- A recessed handle for the left cargo door of a delivery robot. The door swings up, and the hand pulls outwards.
- Datum: the centre of the skin's opening, on its outer surface; y rearwards, z up, depth inwards.
- The skin is 3 mm plastic with an opening of 113 x 51 mm, corners of 6.5 radius. It is bonded to the handle from outside. It bulges lengthwise at a radius of 15 m, widest at y = -60, and below z = -18 it leans inwards by 1.5 degrees.
- The door's inner wall lies at a depth of 29.9.
- A key cylinder goes through handle and wall at y = -38, z = 8. Its 12 mm barrel has two flats, 10.6 apart, which rise rearwards at 30 degrees; they must not turn. Its nut clamps on the wall's inside.
- A 4.2 x 16 tapping screw comes from inside at y = 38, z = 8.
- Pull: 100 N.
- Sun, rain, frost.
- 50 a year.

Fingers must hook behind something, and that undercut would need a sliding core in a mould. At 50 a year I print it in PA12 powder, where the undercut costs nothing.

The visible frame is 112 x 50 and stands 2 mm proud of the skin. Behind the skin a flange reaches 4 further all round, for the bond. The pocket is 98 long, 17 high and 23 deep. Above it a grip crosses the upper half, with a hollow behind it that goes 19 further up.

With 100 N on the grip's lower edge, the 3 mm wall above it would see about 24 MPa if it worked alone. That is roughly half of PA12's strength, and the grip's ends help.

Two 18 mm feet reach the inner wall. The cylinder's nut clamps one and the tapping screw the other, so the pull goes mainly into metal and not into the skin. The cylinder's hole repeats its flats with 0.2 play.

CAD program (CadQuery, mm):

```python
"""Left handle, drawn in its place on the robot: x points outwards, y rearwards, z up. The brief's datum lies at x = 347.88, y = 60, z = 546."""

import math
import cadquery as cq

HALF = 348  # plan at its widest
SIDE_R = 15000  # bulge of the sides
SKIN = 3
BOND = 0.15
BELT_Z = 528
WAIST_DRAFT = 1.5
HANDLE_Y, HANDLE_Z, HANDLE_W, HANDLE_H, HANDLE_LAP = 60, 546, 112, 50, 4
KEY_Y, KEY_Z, KEY_D, KEY_FLATS = 22, 554, 12, 10.6  # key cylinder in the handle's upper front corner, a 12 mm cam lock with two flats
INNER_X = 318
CAM_REST = 105
CAM_TURN = 90


def tan(degrees):
    return math.tan(math.radians(degrees))


def rounded(u0, u1, v0, v1, r, start, end):
    """A block with rounded corners in y and z, from one x to another."""
    return (
        cq.Workplane("YZ", origin=(start, (u0 + u1) / 2, (v0 + v1) / 2))
        .rect(u1 - u0, v1 - v0)
        .extrude(end - start)
        .edges("|X")
        .fillet(r)
    )


def taper(z):
    return max(BELT_Z - z, 0) * tan(WAIST_DRAFT)


def wall_x(y, z, inset=0):
    return HALF - SIDE_R + math.sqrt((SIDE_R - inset - taper(z)) ** 2 - y * y)


def wall_section(z, inset):
    """The side of the body behind the handle, at height z."""
    y0, y1 = HANDLE_Y - 80, HANDLE_Y + 80
    return (
        cq.Workplane("XY", origin=(0, 0, z))
        .moveTo(INNER_X, y0)
        .lineTo(wall_x(y0, z, inset), y0)
        .threePointArc((wall_x(HANDLE_Y, z, inset), HANDLE_Y), (wall_x(y1, z, inset), y1))
        .lineTo(INNER_X, y1)
        .close()
        .val()
    )


def wall(inset, z0, z1):
    """The side of the body between two heights, drawn in below the belt."""
    return cq.Workplane(obj=cq.Solid.makeLoft([wall_section(z, inset) for z in (z0, BELT_Z, z1)], True))


def handle_block(inset, r, start, end):
    return rounded(
        HANDLE_Y - HANDLE_W / 2 + inset,
        HANDLE_Y + HANDLE_W / 2 - inset,
        HANDLE_Z - HANDLE_H / 2 + inset,
        HANDLE_Z + HANDLE_H / 2 - inset,
        r,
        start,
        end,
    )


HANDLE_X, HANDLE_SCREW_Y = wall_x(HANDLE_Y, HANDLE_Z), 2 * HANDLE_Y - KEY_Y


def barrel_hole(play, start, end):
    """The key cylinder's double D. The flats keep the barrel from turning, and set the cam's rest and stops."""
    section = (
        cq.Sketch()
        .circle(KEY_D / 2 + play)
        .rect(2 * KEY_D, KEY_FLATS + 2 * play, angle=-90 - (CAM_REST - CAM_TURN / 2), mode="i")
    )
    return cq.Workplane("YZ", origin=(start, KEY_Y, KEY_Z)).placeSketch(section).extrude(end - start)


def make_left_handle():
    """A frame with a grip across its top, over a finger pocket. The key cylinder and a screw draw its two feet onto the door's inner wall; the skin lies on its flange."""
    face, floor, reach, middle = HANDLE_X + 2, HANDLE_X - 21, HANDLE_W / 2 - HANDLE_LAP - 3, HANDLE_Z - 1
    low, high, grip = HANDLE_Z - HANDLE_H / 2 + HANDLE_LAP + 3, HANDLE_Z + HANDLE_H / 2 - HANDLE_LAP - 3, KEY_Y + 10

    feet = (
        cq.Workplane("YZ", origin=(INNER_X, 0, 0))
        .pushPoints([(KEY_Y, KEY_Z), (HANDLE_SCREW_Y, KEY_Z)])
        .circle(9)
        .extrude(floor - INNER_X)
    )
    grip_pad = (
        cq.Workplane("YZ", origin=(face - 1, 0, 0))
        .polyline([(grip + 8, middle), (HANDLE_Y + reach, middle), (HANDLE_Y + reach, high), (grip, high)])
        .close()
        .extrude(1.5)
        .edges("|X and (<Z or <Y)")
        .fillet(1)
        .edges("|X and >Y and >Z")
        .fillet(2)
    )

    return (
        handle_block(-HANDLE_LAP, 10, HANDLE_X - SKIN - 3, face)
        .intersect(wall(SKIN + BOND, HANDLE_Z - HANDLE_H, HANDLE_Z + HANDLE_H))
        .union(handle_block(0, 6, HANDLE_X - SKIN - 3, face))
        .faces(">X")
        .edges()
        .chamfer(0.8)
        .union(handle_block(HANDLE_LAP, 4, floor - 2.5, face))
        .union(feet)
        .cut(handle_block(HANDLE_LAP + 1, 3, face - 1, face))
        .cut(rounded(HANDLE_Y - reach, HANDLE_Y + reach, low, middle, 2, floor, face))
        .cut(rounded(grip, 2 * HANDLE_Y - grip, middle - 4, high, 2, floor, face - 7))
        .union(grip_pad)
        .cut(barrel_hole(0.2, INNER_X, face))
        .faces("<X")
        .workplane(origin=(INNER_X, HANDLE_SCREW_Y, KEY_Z))
        .pushPoints([(0, 0)])
        .cskHole(2 * 1.7, 2 * 2.2, 82, 17)
    )


result = make_left_handle()
```
